A sealed boat has a service hatch in its 6 mm ASA deck. Under the deck we want something stiff for the hatch's screws to pull on, so that the soft deck doesn't sag between them.

From the opening's centre, x along the boat:

- The opening is 260 × 190 mm with 10 mm corners. An electronics box of 170 × 182 mm must still come out.
- Twenty M4 screws come from above: y = ±105 at x = 0, ±45 and ±90; x = ±140 at y = 0 and ±50; and the corners at (±134, ±99). Deck and hatch have 8 mm holes there. Between the two lies a sponge gasket, whose 5 mm holes stretch over what stands in the 8 mm ones and seal round it.
- Plugs leave 17 mm free below the deck.

Warmed air in the hull lifts the hatch with 600 N. Temperature swings by 35 K. No screw may open a leak path. 100 a year.

Each screw carries only 600 / 20 = 30 N from the air, but the hatch's seal needs even pressure, so stiffness decides. I use a closed frame of 6061-T6, 4.8 mm thick, 300 × 230 mm outside. Its inside matches the opening, which keeps the way free for the box.

The frame is 20 mm wide with the screws on its middle line. Its twenty holes are 7.1 mm and take blind, self-clinching M4 standoffs. Their threads are shut at the bottom, so water that follows a screw ends there. The standoffs reach up through deck and gasket into the hatch, and the gasket's grip stops water that runs down outside them.

ASA grows more than aluminium: over the 167 mm from the centre to a corner screw and 35 K the difference is 0.42 mm. A 7.1 mm standoff in an 8 mm hole has 0.45 mm of play, so the deck doesn't jam. That leaves only 0.03 mm for errors in the holes' places, so the holes in deck, hatch and ring are all drilled near the middle of the temperature swing, which halves the movement to 0.21 mm each way.

The ring is laser cut from flat sheet. The standoffs' holes are drilled, since clinching needs a true bore. Anodising protects it in damp, salty air.

The part in CadQuery (millimetres):

```python
"""Hatch ring."""

import cadquery as cq

HATCH = (300, 230)
HATCH_LAP = 20
HATCH_R = 30
HATCH_RING_T = 4.8
CLINCH_D = 7.1


def hatch_screws():
    """Twenty screws on the middle of the hatch's lap."""
    a, b, corner = HATCH[0] / 2 - HATCH_LAP / 2, HATCH[1] / 2 - HATCH_LAP / 2, 6
    return [(k * 45, y) for y in (-b, b) for k in (-2, -1, 0, 1, 2)] + [(x, k * 50) for x in (-a, a) for k in (-1, 0, 1)] + [(i * (a - corner), j * (b - corner)) for i in (-1, 1) for j in (-1, 1)]


def hatch_lap(hole):
    return (
        cq.Sketch()
        .rect(*HATCH)
        .vertices()
        .fillet(HATCH_R)
        .reset()
        .face(
            cq.Sketch()
            .rect(HATCH[0] - 2 * HATCH_LAP, HATCH[1] - 2 * HATCH_LAP)
            .vertices()
            .fillet(HATCH_R - HATCH_LAP)
            .reset(),
            mode="s",
        )
        .push(hatch_screws())
        .circle(hole / 2, mode="s")
        .reset()
    )


result = cq.Workplane("XY").placeSketch(hatch_lap(CLINCH_D)).extrude(HATCH_RING_T)
```
